A cast connector box on a robot's pedestal holds two circuit boards and must keep out dust and splashed coolant to IP54. This part seals its open rim against a flat milled seat. Measured from the rim's lower left corner, the rim is 198 mm wide and 191 mm high, with walls 4.5 mm thick. Four M4 screws pass through it at 10 and 188 mm across, 10 and 150 mm up. Round each screw the rim widens to 15 mm from the side edge. An earth terminal inside comes within 18 mm of one side edge. With the screws tight, rim and seat stand 0.8 mm apart. The box is opened only for service. 1,000 are needed a year.

The joint is flat and seldom opened, so a flat gasket does. NBR withstands coolant and oil, and a steel-rule die cuts outline, window and holes in one stroke.

- **Thickness:** 1 mm sheet in the 0.8 mm gap is squeezed by a fifth.
- **Sides:** the bands are 16 mm wide. They cover the 15 mm screw columns and stay 2 mm clear of the earth terminal.
- **Top and bottom:** there are no screws here, so 6 mm is enough to cover the 4.5 mm wall with some room for misplacement.
- **Holes:** 4.5 mm for the M4 screws, which also hold the gasket in place. Each leaves 3.75 mm of rubber toward the window.
- **Corners:** a radius of 4 mm inside and out.

The part in FreeCAD (millimetres):

```python
"""Box gasket. The origin lies midway across the rim and 14 mm below its lower edge; y points up."""

import FreeCAD as App
import Part
from FreeCAD import Vector

CLEARANCE = {3: 3.4, 4: 4.5, 5: 5.5, 6: 6.6, 8: 9, 12: 13.5}
GASKET_THICK = 1
BOX_HALF = 99
BOX_Z = (14, 205)
BOX_SCREWS = [(x, z) for x in (-89, 89) for z in (24, 164)]


def slab(u0, u1, v0, v1, radius, thick):
    """A rectangular plate with rounded corners, standing on z = 0."""
    plate = Part.makeBox(u1 - u0, v1 - v0, thick, Vector(u0, v0, 0))
    corners = [e for e in plate.Edges if e.BoundBox.ZLength > thick / 2]
    return plate.makeFillet(radius, corners)


GASKET = (-BOX_HALF, BOX_HALF, BOX_Z[0], BOX_Z[1], 4)
GASKET_WINDOW = (16 - BOX_HALF, BOX_HALF - 16, BOX_Z[0] + 6, BOX_Z[1] - 6, 4)
BOX_GASKET = (GASKET, GASKET_WINDOW, [(CLEARANCE[4], BOX_SCREWS)], GASKET_THICK)


def gasket(outside, window, holes, thick):
    """A flat seal; its holes are (diameter, places) pairs."""
    seal = slab(*outside, thick).cut(slab(*window, thick))
    for d, places in holes:
        for x, y in places:
            seal = seal.cut(Part.makeCylinder(d / 2, thick + 2, Vector(x, y, -1)))
    return seal


result = gasket(*BOX_GASKET)
Part.show(result)
```
